A 0.9 kg battery pack, 146 × 92 × 34 mm, rides in the body of a line robot that tilts up to 15° along its length. Its tray must let a crew change the pack without tools. The pack enters sideways through a hatch on the left, seen facing forward, then slides lengthwise onto a connector with blades 5 mm long. It can be lifted 4.8 mm on the way, and rests on a 1 mm rubber pad. Two hook-and-loop straps, 20 mm wide and 45 mm either side of the pack's middle, then go round pack and tray and hold it down.

The tray lies on two 8 mm square bars, 135.5 mm either side of mid-length, each with M3 threads 8 mm either side of the centreline. The connector's mating face is 79 mm behind mid-length; its two M3 threads are 6 mm further back, 16 mm apart. Leads rise close inside each bar, within 16 mm of the centreline. We build ten a year.

The tray has to guide the pack in and then keep it on its blades. I fold it from 1.52 mm 5052 sheet, laser-cut, so the guides cost only bends.

The rim on the hatch side is 7 mm high. A pack lifted by 4.8 mm has its underside at 1.52 + 1 + 4.8 = 7.3 mm and just passes over it. The opposite rim is 18 mm high, so the pack runs against it and is lined up. The pack then slides back onto the blades and drops behind two 7 mm lips, which leave it 0.3 mm of play and stop it from backing off. They overlap it by 7 - 2.5 = 4.5 mm, and the straps keep it from hopping over them.

A 56 × 60 mm window under the pack lets fingers push it up again. Tongues 56 mm wide reach the bars, and a 40 × 32 mm slot in each passes the leads. The connector's screws get close 3.2 mm holes, since its position decides how the blades meet.

The part in FreeCAD (millimetres):

```python
"""Battery tray."""

import math
import FreeCAD as App
import Part
from FreeCAD import Vector


def pair(y, x=0):
    return [(x, -y), (x, y)]


THIN = 1.52
THICK = 4.76
CLEAR = {2: 2.2, 2.5: 2.7, 3: 3.4, 4: 4.5}
TIE_X = 135.5
TIE = 8
TIE_SCREW_Y = 8
BATTERY = (146, 92, 34)
BATTERY_X = -6
BATTERY_PLAY = 0.3
TRAY_RIM = 7
TRAY_HIGH_RIM = 18
TRAY_END_Y = 28
TRAY_LIP_Y = (31, 43)
TRAY_SLOT = (40, 32)
FINGER_WINDOW = (56, 60)
TRAY_Y, DOCK_X = BATTERY[1] / 2 + BATTERY_PLAY + THIN, BATTERY_X - BATTERY[0] / 2
DOCK_SCREWS = pair(8, -6)
CLOSE_M3 = 3.2


def holes(points, d, depth=THICK):
    return [Part.makeCylinder(d / 2, 2 * depth, Vector(x, y, -depth)) for x, y in points]


def rounded_box(center, size, radius, z, height):
    """A box with rounded upright edges, by the middle of its plan."""
    corner = Vector(center[0] - size[0] / 2, center[1] - size[1] / 2, z)
    box = Part.makeBox(size[0], size[1], height, corner)
    return box.makeFillet(radius, [e for e in box.Edges if e.BoundBox.ZLength > height / 2])


def windows(points, size, radius, depth=THICK):
    return [rounded_box(point, size, radius, -depth, 2 * depth) for point in points]


def flange(corner, run, up, length, t, high):
    """A square flange, by the middle of its outside corner."""
    corner, run, up = Vector(*corner), Vector(*run), Vector(*up)
    side = run.cross(up)
    inner, outer = t, 2 * t
    diagonal = math.sqrt(0.5)

    def on(along, rise):
        return corner + run * along + up * rise - side * (length / 2)

    def mid(r):
        return on(r * diagonal - outer, outer - r * diagonal)

    profile = Part.Wire([
        Part.Arc(on(-outer, 0), mid(outer), on(0, outer)).toShape(),
        Part.LineSegment(on(0, outer), on(0, high)).toShape(),
        Part.LineSegment(on(0, high), on(-t, high)).toShape(),
        Part.LineSegment(on(-t, high), on(-t, outer)).toShape(),
        Part.Arc(on(-t, outer), mid(inner), on(-outer, t)).toShape(),
        Part.LineSegment(on(-outer, t), on(-outer, 0)).toShape(),
    ])
    return Part.Face(profile).extrude(side * length)


end, lips = TIE_X + TIE / 2, DOCK_X + BATTERY[0] + BATTERY_PLAY + THIN
long, (first, last) = lips - 2 * THIN - DOCK_X, TRAY_LIP_Y
half = TRAY_Y - 2 * THIN

part = Part.makeBox(long, 2 * half, THIN, Vector(DOCK_X, -half, 0))
added = [rounded_box((0, 0), (2 * end, 2 * TRAY_END_Y), 3, 0, THIN)]
cuts = []
for way, rim in ((-1, TRAY_HIGH_RIM), (1, TRAY_RIM)):
    added.append(flange((DOCK_X + long / 2, way * TRAY_Y, 0), (0, way, 0), (0, 0, 1), long, THIN, rim))
    added.append(flange((lips, way * (first + last) / 2, 0), (1, 0, 0), (0, 0, 1), last - first, THIN, TRAY_RIM))
    cuts += holes(pair(TIE_SCREW_Y, way * TIE_X), CLEAR[3])
    cuts += windows([(way * (TIE_X - TIE / 2 - TRAY_SLOT[0] / 2 + 0.3), 0)], TRAY_SLOT, 2)
cuts += windows([(BATTERY_X, 0)], FINGER_WINDOW, 6)
cuts += holes([(DOCK_X + x, y) for x, y in DOCK_SCREWS], CLOSE_M3)

part = part.multiFuse(added).removeSplitter()
result = part.cut(cuts).removeSplitter()
Part.show(result)
```
